This is the face of a 24-port rack patch panel, and it carries everything else. Datum: front face y 0, bottom edge z 0, mid-width x 0.

The rack takes M6 screws at 465.1 x 31.75 centres and leaves 450 between rails and 44.45 of height. Three jack rows, 129.75 wide, pass through at x 0 and ±137.5, from z 12.0 to 28.2. A spring on each jack rises to z 28.98 and must be pressed down about 0.3 by bare metal.

A tray is laser-welded behind it. Its four 3 mm feet need support at z 1.5, y 10. Its end tongues (x 219.5 to 221, y 7 to 12) reach z 43.6 and locate it sideways.

Plugs pull 75 N forward; cables hang 50 N, 119 behind. Dry indoor use, labels on the face, 20,000 a year.

The plate hangs from its ears, so a pulled plug bends it over 465 mm. Flat 1.5 mm steel has only about 7 mm⁴ left beside the windows. Flanges 12 deep at top and bottom bring it to 905: 75 N at the middle then gives 82 MPa and 0.8 mm. The lower flange also carries the tray's feet, and notches in the upper one take its tongues with 0.15 of play.

Each row gets one window of 131 x 17.2, whose top edge at z 28.7 presses the springs down 0.28. Webs of 6.5 remain between windows.

The face is 43.6 high, 0.85 under the limit. Rack slots are 12 x 7. Relief notches at the flange ends leave necks 37 high; the cables twist each with about 3 N·m, or 108 MPa in shear.

Galvanised sheet is blanked in a die, folded, welded to the tray and only then powder coated, with the back and window edges masked; the weld's heat would scorch a coated face.

The part in OpenSCAD (millimetres):

```openscad
// Front plate.

$fn = 96;

PANEL_W = 482.6;
PANEL_H = 43.6;
PANEL_CORNER = 3;
RACK_X = 465.1;
RACK_Z = 31.75;
RACK_SLOT = [12, 7];
PLATE_T = 1.5;
PLATE_R = 1.2;
FLANGE = 12;
NOTCH_W = 2.5;
NOTCH_DEPTH = 3.3;
BODY_HALF = 221;
ROW_PITCH = 137.5;
ROW_X = [-ROW_PITCH, 0, ROW_PITCH];
WINDOW = [131, 17.2];
WINDOW_R = 0.5;
TRAY_T = 1.5;
FLOOR_Z = 2.4;
WELD_GAP = 0.15;
TONGUE_L = 5;  // the tongues on the tray's ends set it sideways in the plate's upper flange
STANDOFF_H = 8;
BOARD_T = 1.6;
BOARD_Z = FLOOR_Z + STANDOFF_H;
BOARD_TOP = BOARD_Z + BOARD_T;
JACK_H = 16.2;

eps = 0.01;

module rounded_rect(size, r) {
    offset(r) square([size[0] - 2 * r, size[1] - 2 * r], center = true);
}

module slot(length, width) {
    hull()
        for (side = [-1, 1])
            translate([side * (length - width) / 2, 0]) circle(d = width);
}

// rectangle with its two front corners rounded
module bend_profile(depth, height, r) {
    hull() {
        for (z = [r, height - r])
            translate([r, z]) circle(r);
        translate([r, 0]) square([depth - r, height]);
    }
}

// sheet bent to a channel, open to the rear
module channel() {
    rotate([90, 0, 90])
        linear_extrude(2 * BODY_HALF, center = true)
            difference() {
                bend_profile(FLANGE, PANEL_H, PLATE_R + PLATE_T);
                translate([PLATE_T, PLATE_T])
                    bend_profile(FLANGE, PANEL_H - 2 * PLATE_T, PLATE_R);
            }
}

// rack ears, with bend reliefs
module ears() {
    translate([0, PLATE_T, PANEL_H / 2])
        rotate([90, 0, 0])
            linear_extrude(PLATE_T) {
                difference() {
                    rounded_rect([PANEL_W, PANEL_H], PANEL_CORNER);
                    for (i = [-1, 1], j = [-1, 1]) {
                        translate([i * (BODY_HALF + NOTCH_W / 2), j * PANEL_H / 2])
                            rotate(90) slot(2 * NOTCH_DEPTH, NOTCH_W);
                        translate([i * RACK_X / 2, j * RACK_Z / 2])
                            slot(RACK_SLOT[0], RACK_SLOT[1]);
                    }
                    square([2 * BODY_HALF, PANEL_H + 2 * eps], center = true);
                }
                // small lap into the channel's front wall
                for (side = [-1, 1])
                    translate([side * BODY_HALF, 0])
                        square([2 * eps, PANEL_H - 2 * (PLATE_R + PLATE_T)], center = true);
            }
}

module windows() {
    for (x = ROW_X)
        translate([x, PLATE_T + eps, BOARD_TOP + JACK_H / 2])
            rotate([90, 0, 0])
                linear_extrude(PLATE_T + 2 * eps)
                    rounded_rect(WINDOW, WINDOW_R);
}

// notches for the tray's tongues
module notches() {
    for (side = [-1, 1])
        translate([side * BODY_HALF, FLANGE, PANEL_H - PLATE_T / 2])
            cube([2 * (TRAY_T + WELD_GAP), 2 * (TONGUE_L + WELD_GAP), PLATE_T + 2 * eps],
                 center = true);
}

difference() {
    union() {
        channel();
        ears();
    }
    windows();
    notches();
}
```
